- Carries a mower's two blade motors, rises and falls with the cutting height, and keeps fingers from the blades at the sides. Grass must enter upright from the front.
- Datum: centre of the hanger's seat on top; x to the tail, y right, z up (mm).
- Hanger: four M4 screws at (±10, ±17).
- Motors: 60 across, standing at z = 0 on (15, −85) and (−54, 85). Four M4 screws from below on a 47 circle; a turning 34 hub passes down.
- Each motor gets a cap with a 68.4 spigot, landing at z = 16, with three screws on a 92 circle.
- A 4.6 cable leaves each motor toward the nose at z = 10.
- Below: blades sweep up to 91 radius at z = −20; their discs reach up to z = −5.
- Room at the sides: 186 from the middle.
- Total hanging load 30 N; stones, hose. 5,000 a year.

Both motors and the hanger want one flat, stiff plane, so I mould a single plate with a skirt in glass-filled polypropylene. The wall is 3 mm, and ten ribs, 7 mm high, run between the motors, the hanger and the edges.

Each motor stands in a round cup, 16 mm high, on a 1.5 mm O-ring in a 1.15 mm deep groove. A second seal belongs to the cap, so hose water stays out from both sides. The cable's notch is open at the top, and a motor drops in with its lead and grommet already fitted. The hub turns in a 36 mm hole.

At the front and rear the skirt ends above the blades, so grass comes in standing. Along each straight side it hangs unbroken to z = −32, 12 mm below the blades. Five separate teeth of that depth don't keep fingers out: their gaps are about 15 mm at blade height and 25 mm at the tips, so a 12 mm test finger passes between them, and the blades run only 9 mm behind the skirt's outside. The closed side leaves no gap to pass, and a finger pushed level under its edge stays 12 mm below the blades. The skirt's inner face is 6 mm outside the farthest blade corner, and its outside just fits the room at the sides. The mould's parting steps down along both sides, so they need no slides.

CAD program (FreeCAD, mm):

```python
"""Deck. It carries both blade motors, each in a cup, and guards the discs.

The origin lies on the ground under the middle of the mower's rear axle; the brief's datum is at (-222, 0, 80) here.
"""

import math
import FreeCAD as App
import Part
from FreeCAD import Vector

WALL = 3
LEAN = math.tan(math.radians(1.2))  # draft of walls
RIB_LEAN = math.tan(math.radians(0.6))  # draft of ribs and bosses
CORNER_R = WALL / 2
BOSS = {4.2: (8.4, 3.3, 4.6), 2.9: (6.2, 2.3, 3.3)}  # thread-forming screw: boss, pilot hole, clearance hole
CUT_Z = 60
DISCS = {-1: (-207, -85), 1: (-276, 85)}
DECK_Z = 80
MOTOR_SCREW_R = 23.5
MOTOR_SEAL, MOTOR_GROOVE = (55, 1.5), (2.1, 1.15)  # O-ring under a blade motor: bore and cord; width and depth of its groove
CUP_R = 34.4
CUP_SEAT_Z = 96
CUP_EAR_R = 46
CUP_LEAD_Z, CUP_NOTCH = 90, 10
DECK = [(-110, 140, 20), (-135, 185, 20), (-325, 185, 25), (-374, 112, 30)]
GUARD_X = (-321, -139)  # front and rear end of the deep skirt along each side; a gap in it would let a finger through to the blades
LINK_L = 110
LINK_X = -332
BRACKET_SCREWS = [(x, y) for x in (-10, 10) for y in (-17, 17)]


def around(radius, count, start=0):
    return [(radius * math.cos(a), radius * math.sin(a)) for a in (math.radians(start + 360 * k / count) for k in range(count))]


CUP_EARS = around(CUP_EAR_R, 3, 30)
MOTOR_SCREW_AT = around(MOTOR_SCREW_R, 4, 45)


def both(half):
    """A half outline and its mirror image."""
    return half + [(u, -v, r) for u, v, r in reversed(half) if v]


def oblong(length, width, radius):
    return [(a * length / 2, b * width / 2, radius) for a, b in ((1, 1), (-1, 1), (-1, -1), (1, -1))]


def moved_in(points, inset):
    """The same counter-clockwise outline, moved inward by inset."""
    moved = []
    for corner, radius, _, _, turn, inward in bends(points):
        place = corner + inward * (inset / math.cos(turn / 2))
        moved.append((place.x, place.y, radius and max(radius - math.copysign(1, turn) * inset, 0.5)))
    return moved


def bends(points):
    """For each corner: its place and radius, the ways in and out, the angle between them, and the bisector to the left."""
    corners = [Vector(u, v, 0) for u, v, _ in points]
    for k, corner in enumerate(corners):
        come = (corner - corners[k - 1]).normalize()
        go = (corners[(k + 1) % len(corners)] - corner).normalize()
        yield corner, points[k][2], come, go, math.atan2(come.cross(go).z, come.dot(go)), Vector(-come.y - go.y, come.x + go.x, 0).normalize()


def outline(points, inset=0, z=0):
    """The wire through rounded corners, moved inward by inset, at height z."""
    ends = []
    for corner, radius, come, go, turn, inward in bends(moved_in(points, inset)):
        reach = radius * math.tan(abs(turn) / 2)
        ends.append((corner - come * reach, corner + inward * math.copysign(radius / math.cos(turn / 2) - radius, turn), corner + go * reach, radius))
    edges = []
    for (start, middle, end, radius), following in zip(ends, ends[1:] + ends[:1]):
        if radius:
            edges.append(Part.Arc(start, middle, end).toShape())
        edges.append(Part.LineSegment(end, following[0]).toShape())
    wire = Part.Wire(edges)
    wire.translate(Vector(0, 0, z))
    return wire


def stack(points, *levels):
    """A solid through one outline at several (height, inset)."""
    return Part.makeLoft([outline(points, inset, z) for z, inset in levels], True, True)


def side_face(points):
    """A face in the XZ plane through points (x, z)."""
    corners = [Vector(x, 0, z) for x, z in points]
    return Part.Face(Part.makePolygon(corners + corners[:1]))


def across(points, y0=-300, y1=300):
    """A side view (x, z), extruded across the mower."""
    return side_face(points).extrude(Vector(0, y1 - y0, 0)).translated(Vector(0, y0, 0))


def turned(profile):
    """A profile (radius, z), revolved about Z."""
    return side_face(profile).revolve(Vector(0, 0, 0), Vector(0, 0, 1), 360)


def boss(at, root, tip, screw=4.2):
    """A round post, growing toward its root."""
    r = BOSS[screw][0] / 2
    return Part.makeCone(r + RIB_LEAN * (tip - root), r, tip - root, Vector(*at, root))


def pilot(at, mouth, floor, screw=4.2):
    """The cored hole for a thread-forming screw, with its lead-in."""
    way, r = math.copysign(1, floor - mouth), BOSS[screw][1] / 2
    hole = turned([(0, mouth - way), (r + 0.5, mouth - way), (r + 0.5, mouth), (r, mouth + way * 0.7), (r - 0.009 * abs(floor - mouth), floor), (0, floor)])
    return hole.translated(Vector(*at, 0))


def rib(start, end, root, tip, thick=2.0):
    """A straight rib with draft, thick at its tip."""
    a, b = Vector(*start, 0), Vector(*end, 0)
    way = b - a
    body = stack(oblong(way.Length, thick, 0), (root, -RIB_LEAN * (tip - root)), (tip, 0))
    body.rotate(Vector(0, 0, 0), Vector(0, 0, 1), math.degrees(math.atan2(way.y, way.x)))
    body.translate((a + b) * 0.5)
    return body


def deck_body(wall=0):
    bottom, top, inset = CUT_Z - 12 - wall, DECK_Z - wall, wall - 0.7
    body = stack(both(DECK), (bottom, inset), (top, inset + 2 * LEAN * (top - bottom)))
    return body.makeFillet(CORNER_R + WALL - wall, [e for e in body.Edges if e.CenterOfMass.z > top - 0.01])


def deck_relief():
    """Open below the skirt, but for an unbroken guard along each side."""
    front, rear = GUARD_X
    guard = [(rear, CUT_Z + 2), (rear - 9.4, 40), (front + 9.4, 40), (front, CUT_Z + 2)]
    return across([(-60, CUT_Z + 2), *guard, (-330, CUT_Z + 2), (-352, CUT_Z + 9), (-420, CUT_Z + 9), (-420, 30), (-60, 30)])


def lead_notch(top):
    """Open at the top, so that a blade motor is set down with the grommet on its lead."""
    half, floor = CUP_NOTCH / 2, CUP_LEAD_Z - CUP_NOTCH / 2
    wire = outline([(half + 0.4, top, 0), (-half - 0.4, top, 0), (-half, floor, half - 0.5), (half, floor, half - 0.5)])
    wire.rotate(Vector(0, 0, 0), Vector(1, 1, 1), 120)  # from XY to YZ
    wire.translate(Vector(-CUP_R - 8, 0, 0))
    return Part.Face(wire).extrude(Vector(11, 0, 0))


root, pivot, seal, (wide, deep) = DECK_Z - 1, LINK_X + LINK_L, sum(MOTOR_SEAL) / 2, MOTOR_GROOVE
ribs = [((-150, -30), (-150, 165)), ((-345, 60), (-345, 130)), ((-300, -165), (-300, -42)), ((-350, -42), (-243, -42)), ((-243, 42), (-130, 42)),
        ((-335, 152), (-135, 152)), ((-335, -152), (-135, -152)), ((-140, -152), (-140, -30)), ((-243, -62), (-243, 70)), ((-201, -49), (-201, 152))]
cup = turned([(CUP_R - 0.2, root), (CUP_R + WALL + 0.2, root), (CUP_R + WALL, CUP_SEAT_Z), (CUP_R, CUP_SEAT_Z)])
ears = [boss(at, root, CUP_SEAT_Z) for at in CUP_EARS]
ears += [rib((CUP_R + 2, 0), (CUP_EAR_R - 3, 0), root, CUP_SEAT_Z - 1).rotated(Vector(0, 0, 0), Vector(0, 0, 1), 30 + 120 * k) for k in range(3)]

deck = deck_body().cut([deck_body(WALL), deck_relief()])
deck = deck.fuse([cup.translated(Vector(*at, 0)) for at in DISCS.values()]).removeSplitter()
# the foot of each cup, inside and outside
feet = [e for e in deck.Edges if abs(e.CenterOfMass.z - DECK_Z) < 0.01 and isinstance(e.Curve, Part.Circle) and e.Curve.Radius > CUP_R - 1]
deck = deck.makeFillet(CORNER_R, feet)
deck = deck.fuse([rib(a, b, root, DECK_Z + 7) for a, b in ribs] + [ear.translated(Vector(*at, 0)) for at in DISCS.values() for ear in ears]).removeSplitter()

groove = turned([(seal - wide / 2, 0), (seal - wide / 2 + 0.05, -deep), (seal + wide / 2 - 0.05, -deep), (seal + wide / 2, 0)])
hollows = []
for x, y in DISCS.values():
    hollows.append(groove.translated(Vector(x, y, DECK_Z)))
    hollows += [hollow.translated(Vector(x, y, 0)) for hollow in (lead_notch(CUP_SEAT_Z + 1), *(pilot(ear, CUP_SEAT_Z, DECK_Z) for ear in CUP_EARS))]
    hollows.append(Part.makeCylinder(18, 200, Vector(x, y, -100)))
    hollows += [Part.makeCylinder(2.3, 200, Vector(x + u, y + v, -100)) for u, v in MOTOR_SCREW_AT]
hollows += [Part.makeCylinder(2.25, 200, Vector(pivot + x, y, -100)) for x, y in BRACKET_SCREWS]

result = deck.cut(hollows).removeSplitter()
Part.show(result)
```
